This part keeps a small platinum resistor dry in a gas stream while letting heat through quickly. The resistor is 1.5 mm in diameter and 8 mm long, with two 0.5 mm legs 0.75 mm apart that leave towards the datum. Its middle must lie 14.5 mm below the datum, which is the flat back of a stainless 316 holder.

The holder is 3.5 mm thick there and has a 2.28 mm hole for the part. Below it the part stands free in the gas. Guard walls pass 2.75 mm from its axis and end 21 mm below the datum; it must stay inside them.

Outside pressure is 16 bar, 24 bar in test, at -20 to 180 °C. Gas drag is about 0.1 N. The back must end up gas-tight in the holder. Each meter holds two, so make 6,000 a year.

Heat has to cross the wall fast, so the wall should be as thin as drilling and pressure allow. I turn a closed tube from stainless 316 bar, the holder's own steel, so that it can be laser welded at the open back.

The 1.6 mm bore leaves 0.05 mm round the resistor for ceramic cement. With 2.3 mm outside, the wall is 0.35 mm, and the 24 bar test loads it to only 2.4 x 2.3 / 0.7 = 8 MPa. The outside is 0.02 mm over the holder's hole, so it presses in and stays put for welding.

The bore is 18.5 mm deep, which puts the middle of an 8 mm resistor 14.5 mm down when it touches bottom. At 19.5 mm overall, 0.5 mm of steel remains under the drill's point, and the end stays 1.5 mm inside the guard. A small countersink at the mouth leads the resistor in.

CAD program (CadQuery, mm):

```python
"""Sheath."""

import cadquery as cq

SHEATH_D = 2.3
SHEATH_BORE = 1.6
SHEATH_MOUTH = 1.8
SHEATH_L = 19.5
SHEATH_BORE_L = 18.5

# Half section: a rod with a drilled bore, its point and a 45 degree mouth
sheath = (
    cq.Workplane("XZ")
    .polyline(
        [
            (0, -SHEATH_L),
            (SHEATH_D / 2, -SHEATH_L),
            (SHEATH_D / 2, 0),
            (SHEATH_MOUTH / 2, 0),
            (SHEATH_BORE / 2, -(SHEATH_MOUTH - SHEATH_BORE) / 2),
            (SHEATH_BORE / 2, -SHEATH_BORE_L),
            (0, -SHEATH_BORE_L - 0.3 * SHEATH_BORE),
        ]
    )
    .close()
    .revolve(360, (0, 0, 0), (0, 1, 0))
)

result = sheath
```
